Two ferrite arc magnets are glued into a motor can, and they must not creep while the glue sets. Their upper edges have stops. Something has to push the lower edges apart and then stay in the motor for good.

Take the motor axis as datum. The lower edges face each other across an 11 mm gap. Each has a round groove of 1.1 mm diameter along its full 26 mm length, 14.3 mm below the axis and centred 5.25 mm from the middle plane. The rotor below the axis reaches 11.6 mm radius and the can's wall starts at 16.9 mm. Nothing may stick out beyond the magnets' ends.

A magnet weighs 21 g and chips easily. The part is slid in along the axis, 50,000 times a year.

A hairpin does this with one piece of wire. Its two legs lie in the grooves and its round end joins them across the gap.

The wire is 1 mm spring steel, so it beds in the 1.1 mm groove without a sharp edge on the brittle ferrite. The legs are straight for 16 mm and spread the push along the magnet. The bend has a 5.3 mm radius, and the whole spring is about 22 mm long, inside the magnets' 26 mm.

It is bent wider than it sits. By beam bending, each millimetre that a leg is closed gives roughly 2 N at its end, ten times a magnet's weight.

The hairpin is flat and lies 14.3 mm from the axis. Its wire stays 2.2 mm from the rotor and also clears the can. The grooves keep it there once the glue is hard.

The part in CadQuery (millimetres):

```python
"""Magnet spring. A hairpin between the magnets' lower edges, which pushes their upper edges against the stops.

Drawn closed, as it sits in the grooves. The origin lies midway between the legs, where the bend begins;
the motor axis runs parallel to z, at x = 0 and y = 14.3.
"""

import cadquery as cq

MAGNET_GAP = 11
SPRING_WIRE = 1
SPRING_LEG = 16
SPRING_SEAT = 0.3
SPRING_R = (MAGNET_GAP - SPRING_WIRE) / 2 + SPRING_SEAT

r = SPRING_R
path = (
    cq.Workplane("XZ")
    .moveTo(r, SPRING_LEG)
    .lineTo(r, 0)
    .threePointArc((0, -r), (-r, 0))
    .lineTo(-r, SPRING_LEG)
)
spring = (
    cq.Workplane("XY", origin=(r, 0, SPRING_LEG))
    .circle(SPRING_WIRE / 2)
    .sweep(path)
)

result = spring
```
